This is the body-side half of a toy robot's right upper arm. It carries the whole arm. Datum: the shoulder axis and the parting plane.

1. The drive ends in a 13 mm square, from 25 to 13 mm inboard, with corners of radius 3.5 above and 5.5 below, and a 2.1 mm pilot in its end. The torso begins 26 mm inboard.
2. The outer half has 5.5 mm screw bosses, ending on the parting plane, 19 and 32 mm below the axis.
3. Elbow, 50 mm below: a tongue of radius 11, its face 7 mm inboard, on a 3 mm pin that ends 11.7 inboard. It bends 60° forward from straight and must stay as set against 0.03 N m.
4. A shoulder cap rests on top, 14.5 above the axis. Its 5.5 mm post, 3 inboard, ends at 11.3. A key on the post, 1.3 mm thick, reaches to 11 inboard.
5. A child pulls the fist sideways with 70 N, 119.5 mm below the axis.

Yearly need: 100,000.

The pull makes 70 x 119.5 = 8.4 N m at the square, and that settles the part. Over a socket 12 mm deep and 13 mm wide, the peak pressure is 6 x 8365 / (13 x 12²) = 27 MPa, and somewhat more because the corners are round, which ABS bears for a short pull. The socket has 2 mm walls and two ribs that brace it. Its unequal corners let the arm go on one way only, and a screw through its floor keeps it on.

At the elbow a slot clears the tongue's face by 0.3 mm, and its ends are the stops. A face 8.6 mm inboard squeezes a 2 mm rubber ring to 1.6 mm against the tongue; that friction holds the forearm.

Two tubes take the screws for the outer half, with their heads sunk on the body side. A thin skirt, 1.2 mm long, laps the seam. The slot for the cap's post is open toward the parting plane, so the cap slides in from the side. A thickened roof gives its washer a flat.

CAD program (FreeCAD, mm):

```python
"""Right upper arm inner, built as the left one and mirrored at the end.

The origin is on the floor at the robot's middle, with z up and the front toward -y. The shoulder axis runs along x at y = 0, z = 262.
The parting plane is x = 86, and x = -86 once mirrored."""

import math
import FreeCAD as App
import Part
from FreeCAD import Vector

SIDES = (1, -1)
WALL = 2
RIB = 1.4
RIB_DRAFT = 0.6
SKIN_DRAFT = 1.5
SHUT_DRAFT = 3  # of an edge along which the halves of a mould shut on each other
CORNER_R = WALL / 2
RELIEF = 0.5
LAP, LAP_PLAY = 1.2, 0.1  # the lapped edge between two shells
FAR = 70  # past the outside of any shell
BOSS_D = 5.5
CLEAR_D = 2.8
WELL_D, TUBE_D = 5.4, 8.4
PIN_D = 3
SHOULDER_Z = 262
ELBOW_Z = 212
ELBOW_BEND = 60
SQUARE, SQUARE_R, SQUARE_L = 13, 3.5, 12  # 70 N sideways at the fist put 30 MPa on the socket
KEY_CORNER_R = 5.5
ARM_X, ROOT_X = 86, 61
ROOT = ARM_X - ROOT_X
# z, the two edges in y, the depth and the squareness of each section
UPPER_ARM = [(ELBOW_Z - 14, -14, 14, 15, 4), (222, -15, 15, 18.5, 3.6), (229, -16.5, 16.5, 21, 3.6), (235, -17.5, 17.5, ROOT, 3.6),
             (250, -19, 19, ROOT, 3.4), (276.5, -19, 19, ROOT, 3.4)]
ELBOW_END, ARM_TOP = (14, 14, 3), (19, 19, 2.5)
ELBOW_HOOD = [(76.5, 216), (98, 216), (98, 224, 7), (76.5, 224, 7)]
UPPER_ARM_SCREWS = [(0, 243, 0), (0, 230, 0)]
TONGUE, TONGUE_R, ELBOW_PIN, ELBOW_RING = (-7, 11), 11, (-11.7, 26), (7, 2)
STOP_L = 6.6  # the stop of the straight arm ends bluntly, this far under the elbow
SQUEEZE = 0.4  # of the friction ring: 40 N, which hold 0.18 N m
CAP_POST_X, CAP_POST_Z, CAP_KEY = 83, 273.3, 8
XY = App.Placement()
FRONT = App.Placement(Vector(0, 0, 0), App.Rotation(Vector(1, 0, 0), 90))
ARM_PLANE = App.Placement(Vector(ARM_X, 0, 0), App.Rotation(Vector(1, 1, 1), 120))  # u along y, v along z, w along x


def slope(degrees):
    return math.tan(math.radians(degrees))


def polar(r, degrees):
    return r * math.cos(math.radians(degrees)), r * math.sin(math.radians(degrees))


def rectangle(u0, u1, v0, v1, r=0):
    return [(u0, v0, r), (u1, v0, r), (u1, v1, r), (u0, v1, r)]


def centred(size, u=0, v=0, r=0):
    return rectangle(u - size[0] / 2, u + size[0] / 2, v - size[1] / 2, v + size[1] / 2, r)


def outline(corners, inset=0.0):
    """A closed wire through corners (u, v) or (u, v, radius), moved inward by inset."""
    points = [Vector(c[0], c[1], 0) for c in corners]
    if sum(a.cross(b).z for a, b in zip(points, points[1:] + points[:1])) < 0:
        return outline(corners[::-1], inset)
    bends = []
    for k, corner in enumerate(corners):
        p = points[k]
        a, b = (points[k - 1] - p).normalize(), (points[(k + 1) % len(points)] - p).normalize()
        half, middle = math.acos(a.dot(b)) / 2, (a + b).normalize()
        convex = 1 if b.cross(a).z > 0 else -1
        p = p + middle * (convex * inset / math.sin(half))
        r = corner[2] - convex * inset if len(corner) > 2 and corner[2] else 0
        bends.append((p + a * (r / math.tan(half)), p + middle * (r / math.sin(half) - r), p + b * (r / math.tan(half)), r))
    edges = []
    for (start, middle, end, r), after in zip(bends, bends[1:] + bends[:1]):
        if r:
            edges.append(Part.Arc(start, middle, end).toShape())
        edges.append(Part.LineSegment(end, after[0]).toShape())
    return Part.Wire(edges)


def prism(corners, w0, w1, draft=0.0, inset=0.0, edge=0.0, at=XY):
    """The outline at w0, run to w1. It narrows by draft on the way, and its far edge has the radius edge."""
    near = outline(corners, inset).translated(Vector(0, 0, w0))
    if draft:
        far = outline(corners, inset + abs(w1 - w0) * slope(draft)).translated(Vector(0, 0, w1))
        solid = Part.makeLoft([near, far], True, True)
    else:
        solid = Part.Face(near).extrude(Vector(0, 0, w1 - w0))
    if edge:
        solid = solid.makeFillet(edge, [e for e in solid.Edges if abs(e.CenterOfMass.z - w1) < 0.001])
    return solid.transformed(at.toMatrix())


def rib(u0, u1, v0, v1, tip, root, at=XY):
    """A rib with these sizes at its tip, thicker toward its root."""
    return prism(rectangle(u0, u1, v0, v1), tip, root, -RIB_DRAFT, at=at)


def pocket(corners, floor, mouth, draft, r, inset=0.0, at=XY):
    """A room with this outline at its floor, wider toward its mouth, and with the radius r round its floor."""
    return prism(corners, mouth, floor, draft, inset - abs(mouth - floor) * slope(draft), r, at)


def peg(u, v, d, tip, root, at=XY, draft=RIB_DRAFT):
    """A round post, or the hole that one leaves, d across at its tip and wider toward its root."""
    base, way, length = Vector(u, v, tip), Vector(0, 0, math.copysign(1, root - tip)), abs(root - tip)
    if draft:
        solid = Part.makeCone(d / 2, d / 2 + length * slope(draft), length, base, way)
    else:
        solid = Part.makeCylinder(d / 2, length, base, way)
    solid.rotate(base, Vector(0, 0, 1), 53)
    return solid.transformed(at.toMatrix())


def rod(u, v, d, w0, w1, at=XY):
    return peg(u, v, d, w0, w1, at, 0)


def bore(u, v, d, mouth, end, at=XY, lead=0.3, land=3.0):
    """A hole with a lead-in at its mouth. It has its size over the length land at its end."""
    way, sloped = math.copysign(1, end - mouth), max(abs(end - mouth) - land, 0)
    r = d / 2 + sloped * slope(RIB_DRAFT)
    step = [(d / 2, end - way * land)] if land and sloped > 2 * lead else []
    solid = turned([(0, mouth - way), (r + lead, mouth - way), (r + lead, mouth), (r, mouth + way * lead), *step, (d / 2, end), (0, end)])
    return solid.transformed((at * App.Placement(Vector(u, v, 0), App.Rotation())).toMatrix())


def turned(corners):
    """The outline (r, z) turned about Z."""
    face = Part.Face(outline(corners)).transformed(FRONT.toMatrix())
    solid = face.revolve(Vector(0, 0, 0), Vector(0, 0, 1), 360)
    solid.rotate(Vector(0, 0, 0), Vector(0, 0, 1), 53)
    return solid


def spline(points, start, end):
    """A smooth cubic through points at the parameters 0, 1, 2 and so on, with the derivatives start and end at its ends."""
    last = len(points) - 1
    ways, gains = [start], [0]
    for i in range(1, last):
        gain = 1 / (4 - gains[i - 1])
        ways.append(((points[i + 1] - points[i - 1]) * 3 - ways[i - 1]) * gain)
        gains.append(gain)
    ways.append(end)
    for i in range(last - 1, 0, -1):
        ways[i] = ways[i] - ways[i + 1] * gains[i]
    after = [p + w * (1 / 3) for p, w in zip(points, ways)]
    before = [p - w * (1 / 3) for p, w in zip(points, ways)]
    poles = [points[0], after[0], *(after[i] * 2 - before[i + 1] for i in range(1, last)), before[-1], points[-1]]
    curve = Part.BSplineCurve()
    curve.buildFromPolesMultsKnots(poles, [4] + [1] * (last - 1) + [4], [float(k) for k in range(last + 1)], False, 3)
    return curve.toShape()


def section(v, u0, u1, high, n, tilt, lean, base):
    """Half an outline across v, from w = base up to high. n: 2 an ellipse, 4 nearly square. Its sides lean in by lean, for draft."""
    u, half, rise = (u0 + u1) / 2, (u1 - u0) / 2, high - base
    lean = min(lean * abs(rise), 0.5 * half)
    fine = []
    for k in range(401):
        t = k * math.pi / 400
        up = math.sin(t) ** (2 / n) if 0 < k < 400 else 0
        across = (half - lean * up) * math.copysign(abs(math.cos(t)) ** (2 / n), math.cos(t))
        fine.append(Vector(u + across, v - tilt * abs(rise) * up, base + rise * up))
    run = [0]
    for a, b in zip(fine, fine[1:]):
        run.append(run[-1] + (b - a).Length)
    points = [fine[0]]
    for k in range(1, 12):
        s = run[-1] * k / 12
        i = max(j for j in range(400) if run[j] <= s)
        points.append(fine[i] + (fine[i + 1] - fine[i]) * ((s - run[i]) / (run[i + 1] - run[i])))
    points.append(fine[-1])
    ways = [Vector(-lean, -way * tilt * abs(rise), way * rise).normalize() * (run[-1] / 12) for way in (1, -1)]
    return Part.Wire([spline(points, *ways), Part.LineSegment(fine[-1], fine[0]).toShape()])


def rounded(row, way, end, inset):
    """Rows that close an end. end: its depth, what it takes from half the width and from the height."""
    v, u0, u1, high, n, _ = row
    depth, narrow, lower = (max(size - inset, 0.5) for size in end)
    rows = []
    for f in (0.07, 0.15, 0.25, 0.37, 0.5, 0.62, 0.73, 0.82, 0.89, 0.94, 0.975, 0.993, 1):
        du, dw = min(narrow, (u1 - u0) / 2) * (1 - f), min(lower, high) * (1 - f)
        rows.append((v + way * depth * (1 - math.sqrt(1 - f * f)), u0 + du, u1 - du, high - dw, n, -way * slope(SKIN_DRAFT) * (1 - f)))
    return rows


def even(rows, count):
    """Rows at even steps, on curves that pass through the given ones and never overshoot them."""
    steps = [math.hypot(b[0] - a[0], max(abs(q - p) for p, q in zip(a[1:4], b[1:4]))) for a, b in zip(rows, rows[1:])]
    rates = [[(q - p) / h for p, q in zip(a, b)] for a, b, h in zip(rows, rows[1:], steps)]
    slopes = [rates[0], *([2 * p * q / (p + q) if p * q > 0 else 0 for p, q in zip(a, b)] for a, b in zip(rates, rates[1:])), rates[-1]]
    out = []
    for i in range(count):
        s, k = i * sum(steps) / (count - 1), 0
        while k < len(steps) - 1 and s > steps[k]:
            s, k = s - steps[k], k + 1
        t, h = s / steps[k], steps[k]
        out.append([(1 + 2 * t) * (1 - t) ** 2 * a + t * (1 - t) ** 2 * h * p + t * t * (3 - 2 * t) * b + t * t * (t - 1) * h * q
                    for a, b, p, q in zip(rows[k], rows[k + 1], slopes[k], slopes[k + 1])])
    return out


def neighbours(rows):
    return [(rows[max(k - 1, 0)], rows[min(k + 1, len(rows) - 1)]) for k in range(len(rows))]


def body(rows, inset, base, at, start, end, count):
    """The inner half of a smooth body, inset from its skin, from w = base."""
    rows = [(*r, 0) for r in rows]
    rows = [(r[0], *(r[i] + way * inset * math.hypot(1, (b[i] - a[i]) / (b[0] - a[0])) for i, way in ((1, 1), (2, -1), (3, -1))), *r[4:])
            for r, (a, b) in zip(rows, neighbours(rows))]
    for way, closure in ((1, start), (-1, end)):
        first, *rest = rows[::way]
        first = (first[0] + way * inset, *first[1:])
        rows = (rounded(first, way, closure, inset) + rest)[::way]
    rows = even(rows, count)
    steep = [min(math.hypot(1, max(abs(b[1] - a[1]), abs(b[2] - a[2])) / (b[0] - a[0])), 4) for a, b in neighbours(rows)]
    wires = [section(*r[:3], -r[3], *r[4:], slope(SKIN_DRAFT) * s, base) for r, s in zip(rows, steep)]
    return Part.makeLoft(wires, True, False, False, 8).transformed(at.toMatrix())


def rim(inset):
    """The w at which a half begins. The rooms inside run 1 further, so that they open it."""
    return LAP + (1 if inset > 0.5 else 0)


def footprint(solid):
    """The flat face on which a half stands, laid on the parting plane."""
    face = max(solid.Faces, key=lambda f: f.CenterOfMass.x)
    return Part.Face(face.OuterWire.translated(Vector(ARM_X - face.Vertexes[0].X, 0, 0)))


def lap(skin):
    """What is taken from the rim of a half to leave its skirt."""
    return footprint(skin(WALL / 2 - LAP_PLAY)).extrude(Vector(3, 0, 0))


def tubes(places, at):
    return [peg(u, v, TUBE_D, w, -FAR, at) for u, v, w in places]


def wells(places, at):
    return [peg(u, v, WELL_D, w - WALL, -FAR - 10, at) for u, v, w in places]


def screw_holes(places, at):
    return [rod(u, v, CLEAR_D, w + 0.5, w - WALL - 0.5, at) for u, v, w in places]


def hollow(room, features):
    """A room less the bosses and ribs that stand in it."""
    return room.cut(features).Solids


def blended(room, feature, top, r):
    """A room less the boss that stands in it up to x = top, with the radius r at its root."""
    rest = room.cut(feature).Solids[0]
    return rest.makeFillet(r, [e for e in rest.Edges if e.BoundBox.XMax < top - 1])


def upper_arm_skin(inset):
    return body(UPPER_ARM, inset, rim(inset), ARM_PLANE, ELBOW_END, ARM_TOP, 40)


def elbow_slot():
    """The slot for the forearm's tongue. Its rear end stops the straight arm, its front end the bent one."""
    r = TONGUE_R + 0.03
    along = Vector(*polar(1, -90 - ELBOW_BEND), 0)
    root = Vector(*polar(r, 180 - ELBOW_BEND), 0)
    land = root + along * 8.6
    round_r = 2 * slope(SHUT_DRAFT)  # the inward corners grow rounder toward the slot's floor
    corners = [(r + 5, -25), (r + 5, -STOP_L), (r, -STOP_L, round_r), (r, 2), (root.x, root.y), (land.x, land.y, round_r),
               (land.x - 8, 13), (-30, 13), (-30, -25)]
    at = ARM_PLANE * App.Placement(Vector(0, ELBOW_Z, 0), App.Rotation())
    return prism(corners, rim(0) + 1, TONGUE[0] - 0.3, SHUT_DRAFT, -slope(SHUT_DRAFT), at=at)


def elbow_boss():
    """The pin's seat. On the inner side it has the face on which the friction ring presses."""
    boss = peg(0, ELBOW_Z, ELBOW_RING[0] - 0.2, TONGUE[0] - 0.4, -30, ARM_PLANE)
    return boss.fuse(peg(0, ELBOW_Z, ELBOW_RING[0] + 2 * ELBOW_RING[1], TONGUE[0] - ELBOW_RING[1] + SQUEEZE, -30, ARM_PLANE)).removeSplitter()


def elbow_pin_hole():
    return bore(0, ELBOW_Z, PIN_D, TONGUE[0] - 0.4, ELBOW_PIN[0] - 0.1, ARM_PLANE)


def elbow_hood():
    """The raised arch over the front of the elbow."""
    return upper_arm_skin(-RELIEF).common(prism(ELBOW_HOOD, 8, 30, at=FRONT))


def cap_slot():
    """Open toward the outer half, for the post of the shoulder cap and its key."""
    r, x = BOSS_D / 2 + 0.15, CAP_POST_X
    half = [(ARM_X + 3, r + 0.35), (x - r, r - 0.15, 1.5), (x - r, 1.1), (x - CAP_KEY - 0.2, 0.8)]
    return prism([*half, *((u, -v, *rest) for u, v, *rest in half[::-1])], CAP_POST_Z - 2, CAP_POST_Z + 5)


def keyed_square(size, middle=0):
    """The square on which an arm sits. Its two corners toward the elbow are rounder, so that it fits one way only."""
    return [(u, v, KEY_CORNER_R if v < middle else SQUARE_R) for u, v, _ in centred((size, size), 0, middle)]


def square_socket():
    """For the drive's square, with the screw's hole in its floor."""
    return [pocket(keyed_square(SQUARE, SHOULDER_Z), SQUARE_L - ROOT, -ROOT - 1, RIB_DRAFT, CORNER_R, at=ARM_PLANE),
            rod(0, SHOULDER_Z, CLEAR_D, -ROOT, SQUARE_L + WALL + 1 - ROOT, ARM_PLANE)]


def make_left_upper_arm_inner():
    top = SQUARE_L + WALL - ROOT
    socket = prism(centred((SQUARE + 2 * WALL, SQUARE + 2 * WALL), 0, SHOULDER_Z, SQUARE_R + WALL), top, -40, -RIB_DRAFT, at=ARM_PLANE)
    webs = [rib(*sorted((s * 3.4, s * (3.4 + RIB))), UPPER_ARM_SCREWS[0][1], 280, top - 0.3, -40, ARM_PLANE) for s in SIDES]  # they brace the socket
    flat = rib(-12, 12, CAP_POST_Z + 0.15, 290, 0, -40, ARM_PLANE)  # for the washer of the cap's screw
    arm = upper_arm_skin(0).fuse(elbow_hood()).removeSplitter()
    arm = arm.cut(lap(upper_arm_skin))
    room = blended(upper_arm_skin(WALL), socket, ARM_X + top, CORNER_R)
    arm = arm.cut(hollow(room, [*tubes(UPPER_ARM_SCREWS, ARM_PLANE), elbow_boss(), *webs, flat]))
    arm = arm.cut([elbow_slot(), elbow_pin_hole(), *square_socket(), cap_slot()])
    arm = arm.cut([*wells(UPPER_ARM_SCREWS, ARM_PLANE), *screw_holes(UPPER_ARM_SCREWS, ARM_PLANE)])
    return arm.removeSplitter()


piece = make_left_upper_arm_inner()

result = piece.mirror(Vector(0, 0, 0), Vector(1, 0, 0))
Part.show(result)
```
